A flipper wheel on our robot idles on one 6904 bearing, and the outer end of its hub is still open. Close it, and keep the bearing's outer ring in its seat.

From the hub's outer face: the bore is 37 mm, and the ring's face lies 1.5 mm down. The ring may be touched only outside 33 mm diameter. The shaft, 20 mm across, ends 1.5 mm above the face. Its circlip, 27 mm over the lugs, turns separately from the hub. The hub's face is 88 mm across, with three M3 threads on a 45 mm circle.

Side knocks reach 160 N. This is the widest point of the robot, so keep it low and leave nothing to catch. Mud and rain; 20 a year.

The cap must press on a ring 1.5 mm below the face and clear a shaft 1.5 mm above it. A short spigot does the first, 36.92 mm across. At 1.5 mm long it would end flush with the bearing, so it would stop the ring but not press on it, and a bearing that is 0.12 mm narrow, as its tolerance allows, would have that much play. So I measure the depth in each hub and turn its cap's spigot 0.05 mm longer: 1.55 mm for a bearing of full width, as the program draws it, and 1.67 mm for the narrowest. Sealant under the rim fills the gap. A 33 mm recess inside the spigot clears the circlip and goes 2.05 mm above the hub's face, so the shaft's end has 0.55 mm of air.

With a 1.5 mm crown over that, the cap stands only 3.55 mm proud. Its edge is chamfered by 3 mm, which leaves 0.5 mm upright; a 1 mm chamfer would leave 2.5 mm, which can catch. The rim is 60 mm across. 55 mm would be just enough for three countersunk M3 screws, but the 3 mm chamfer would then cut 1.4 mm into their heads; now it clears them by 1.1 mm. Three M3 screws carry 160 N easily.

I turn it from 6061 bar. Spigot and recess come in one chucking, then the top is faced and the holes are drilled.

CAD program (CadQuery, mm):

```python
"""Hub cap."""

import cadquery as cq

CLEAR = {2.5: 2.9, 3: 3.4, 4: 4.5, 5: 5.5, 6: 6.6, 8: 9}
BEARINGS = {"6000": (10, 26, 8), "7902": (15, 28, 7), "6804": (20, 32, 7), "6904": (20, 37, 9), "6004": (20, 42, 12), "6907": (35, 55, 10)}
SLIP = 0.04
BELT_W = 35
BELT_IN = 173
RIB_WAY = 8
FLIPPER_WEB = 5
BELT_MID = BELT_IN + BELT_W / 2
FLIPPER_WHEEL_IN = BELT_MID + RIB_WAY / 2
HUB_END = 196


def sunk(places, d):
    """For an ISO 10642 head, flush."""
    return places.cskHole(CLEAR[d], 2 * 1.12 * d, 90)


END_CLIP = HUB_END + BEARINGS["6904"][2]
HUB_FACE = FLIPPER_WEB + 7
CAP_PCD = 45
HUB_CAP_T = 3.5
CAP_PRESS = 0.05  # the spigot's extra length over the depth measured in its hub; drawn for a bearing of full width
HUB_BORE, CAP_REACH = BEARINGS["6904"][1], END_CLIP - FLIPPER_WHEEL_IN - HUB_FACE - CAP_PRESS
HUB_CAP = [
    (0, HUB_CAP_T),
    (30 - 3, HUB_CAP_T),
    (30, HUB_CAP_T - 3),
    (30, 0),
    (HUB_BORE / 2 - SLIP, 0),
    (HUB_BORE / 2 - SLIP, CAP_REACH + 0.3),
    (HUB_BORE / 2 - SLIP - 0.3, CAP_REACH),
    (16.5, CAP_REACH),
    (16.5, HUB_CAP_T - 1.5),
    (0, HUB_CAP_T - 1.5),
]


def make_hub_cap():
    """Holds the bearing's outer ring and covers the shaft's circlip."""
    end = cq.Workplane("XZ").polyline(HUB_CAP).close().revolve(360, (0, 0), (0, 1))
    places = end.faces(">Z").workplane(origin=(0, 0, HUB_CAP_T)).polarArray(CAP_PCD / 2, 30, 360, 3)
    return sunk(places, 3)


result = make_hub_cap()
```
